- Holds a carrying bar above a water monitor. Two people lift the monitor and its deck plate by it for service, about 50 kg.
- Datum: a point on a flat pad on the monitor, which reaches 33 mm fore and aft of it, 11 to the left and 122 to the right. Two M6 threads lie 24 mm before and behind the datum.
- Bar: 19.95 mm across, level, running left to right over the datum. Its full-size middle is 16 mm long; 35 mm grips begin beside it.
- Gloved fingers need at least 30 mm between grips and pad.
- Load: 1 kN with a jerk, at worst all on one grip, 62 mm from the middle.
- Outdoors, wet. 40 a year.

The worst case is a one-handed jerk, which bends the stem sideways by 1 kN × 62 mm = 62 N m. An upright plate with a foot carries it, cut by laser from 15 mm 6061-T6. That just fits between the grips.

The upright is 33 mm wide, so below the bar's hole the stress is 62,000 / (33 × 15² / 6) = 50 MPa; beside the hole I reckon with about twice that. With 8 mm plate it would be 176 even below the hole, too near the alloy's yield of about 240 for a lifting part.

The bar's hole is 20 mm, reamed, and centred 51 mm above the pad. This leaves 33.5 mm under the grips. The bar is bonded in with retaining compound.

The foot is 64 mm long and 14 mm high, with two 6.6 mm holes at 24 mm. Each screw pulls about 62,000 / 7.5 / 2 + 500 = 4.6 kN, so this joint needs a test. The screws stand 7.5 mm off the upright, which makes 4,600 × 7.5 / (15 × 14² / 6) = 70 MPa there. With a 9 mm foot it would be 170, as near yield as the 8 mm plate. M6 × 25 screws reach 11 mm into the pad. The top is rounded at 16 mm radius, and the whole piece is tumbled, since hands pass over every edge.

The part in build123d (millimetres):

```python
"""Handle stem, drawn lying flat: x is forward, y is up from the pad and z is to the right. The datum on the pad is at (0, 0, 7.5)."""

import math
from build123d import *

def sin(angle):
    return math.sin(math.radians(angle))


def cos(angle):
    return math.cos(math.radians(angle))


def grid(xs, ys):
    return [(x, y) for x in xs for y in ys]


def both(*values):
    return [sign * v for v in values for sign in (-1, 1)]


def mirrored(half):
    """A run of corners, followed by its mirror image about the upright axis."""
    return [*half, *[(-p[0], *p[1:]) for p in reversed(half) if p[0]]]


def corner_run(points):
    """Lines (start, end) and arcs (start, middle, end) round closed corners. A corner's third number is a radius, or a chamfer if negative."""
    corners = []
    for k, p in enumerate(points):
        here, size = Vector(*p[:2]), p[2] if len(p) > 2 else 0
        back, on = ((Vector(*q[:2]) - here).normalized() for q in (points[k - 1], points[(k + 1) % len(points)]))
        half = back.get_angle(on) / 2
        if size > 0:
            leg = size * cos(half) / sin(half)
            corners.append((here + back * leg, here + (back + on).normalized() * (size / sin(half) - size), here + on * leg))
        else:
            corners.append((here - back * size, here - on * size))
    run = [part for k, corner in enumerate(corners) for part in (corner, (corner[-1], corners[(k + 1) % len(corners)][0]))]
    return [part for part in run if (part[0] - part[-1]).length > 1e-5]


def outline(points, plane=Plane.XY):
    """A sketch inside closed corners."""
    if sum(a[0] * b[1] - a[1] * b[0] for a, b in zip(points, [*points[1:], points[0]])) < 0:
        points = points[::-1]
    return plane * Face(Wire([Edge.make_line(*part) if len(part) == 2 else Edge.make_three_point_arc(*part) for part in corner_run(points)]))


def facing(origin, way, x=None):
    return Plane(origin=origin, x_dir=x, z_dir=way) if x else Plane(origin=origin, z_dir=way)


CLEAR = {3: 3.4, 4: 4.5, 5: 5.5, 6: 6.6, 8: 9, 10: 11, 12: 13.5}
PAD_Z = 1139
HANDLE_Z = 1190
HANDLE_SCREWS = both(24)
HANDLE_T = 15
HANDLE_D = 20


def drill(plane, spots, diameter, depth):
    """Holes that go in from the plane, against its normal."""
    with Locations(*[plane.location * Pos(*spot) for spot in spots]):
        Cylinder(diameter / 2, depth, align=(Align.CENTER, Align.CENTER, Align.MAX), mode=Mode.SUBTRACT)


def level(z):
    return Plane.XY.offset(z)


rise = HANDLE_Z - PAD_Z
with BuildPart() as piece:
    extrude(outline(mirrored([(32, 0), (32, 14, 2), (16.5, 14, 2), (16.5, rise + 17, 16)])), HANDLE_T)
    drill(level(HANDLE_T), [(0, rise)], HANDLE_D, HANDLE_T)
    drill(facing((0, 14, HANDLE_T / 2), (0, 1, 0), (1, 0, 0)), grid(HANDLE_SCREWS, [0]), CLEAR[6], 14)

result = piece.part
```
